A stone router stands on three hollow cross-legs, each with a levelling foot at both ends. Design the plate that closes a leg's end and spreads it toward the foot. Distances run outward from the machine's middle, heights from the ground.
- At the top it meets a side wall, whose underside is at 200 mm and reaches from 800 to 1,000 mm.
- At the bottom it meets the outer end of a 20 mm thick foot plate at 1,030 mm. That plate lies between heights 12 and 32 mm.
- Front and rear leg plates, 195 mm apart inside, will be cut to its profile and welded to it. The levelling foot stands midway between them, at 965 mm. A notch for its spanner leaves the rear plate only 13 mm wide along the slope.
- Machine and stone weigh 26 kN. On uneven ground three feet may carry all of it.
- Wet floor, hosed daily. 900 a year.

On three feet, the two that lie diagonally can carry half each, 13 kN. A 5 mm S235 plate, 195 mm wide, has 975 mm² of section, so even that whole load is only 13 MPa straight down. Along the front edge, the whole leg plate keeps the crank from opening. Along the rear edge only 13 mm of plate is left beside the notch, so there the slope itself must bend. Half of the 13 kN over the 65 mm crank, with both ends of the slope held stiff, makes 6.5 x 65 / 2 = 211 N m. Half the width, 97.5 mm of 5 mm plate, has a section modulus of 406 mm³ and would see 520 MPa, where S235 yields at 235.

So the part is 8 mm S355. Half its width has a section modulus of 1,040 mm³, which brings 203 MPa against 355. The extra 3 mm goes outward, and the leg plates' profile with it, so that the inner face still meets the foot plate. This widens the strip beside the notch to 16 mm, which the sum doesn't count on.

The upper part stands upright with its outer face at 973 mm, well under the wall, so its top edge meets flat steel. Between heights of 121 and 41 mm it slopes out by 65 mm to 1,038 mm, where its inner face meets the foot plate. The lower bend starts just above that plate. The part ends 3 mm above the ground.

Two bends of about 39 degrees, with a 16 mm inner radius, make this from one laser-cut blank. They run across the rolling direction, where 8 mm S355 takes this radius. Three welded strips would need two more seams in each of 900 pieces.

The part in OpenSCAD (millimetres):

```openscad
// Leg end, of S355. x counts outward from the upper part's outer face, 973 from the machine's middle; z counts from the ground.

$fn = 96;

BED_Z = 200;
LEG_D = 205;
LEG_T = 5;  // front and rear leg plates
LEG_END_T = 8;  // this part: its slope must bend beside the spanner notch
LEG_R = 16;  // inner bend radius
LEG_NECK_X = 973;
LEG_NECK_Z = 121;
LEG_TOE_X = 1038;
LEG_TOE_Z = 41;
LEG_GAP = 3;

toe_x = LEG_TOE_X - LEG_NECK_X;
bend = atan2(toe_x, LEG_NECK_Z - LEG_TOE_Z);  // the slope's angle from vertical
outer_r = LEG_R + LEG_END_T;

// Centres of the two bends
toe_bend = [toe_x - outer_r, LEG_TOE_Z - outer_r * tan(bend / 2)];
neck_bend = [LEG_R, LEG_NECK_Z + LEG_R * tan(bend / 2)];

function arc(centre, r, from, to) =
    let (steps = ceil($fn * abs(to - from) / 360))
    [for (i = [0 : steps])
        let (a = from + (to - from) * i / steps)
        centre + r * [cos(a), sin(a)]];

// The section of the folded sheet
module folded() {
    polygon(concat(
        [[toe_x, LEG_GAP]],
        arc(toe_bend, outer_r, 0, bend),
        arc(neck_bend, LEG_R, 180 + bend, 180),
        [[0, BED_Z], [-LEG_END_T, BED_Z]],
        arc(neck_bend, outer_r, 180, 180 + bend),
        arc(toe_bend, LEG_R, bend, 0),
        [[toe_x - LEG_END_T, LEG_GAP]]
    ));
}

rotate([90, 0, 0])
    linear_extrude(height = LEG_D - 2 * LEG_T, center = true)
        folded();
```
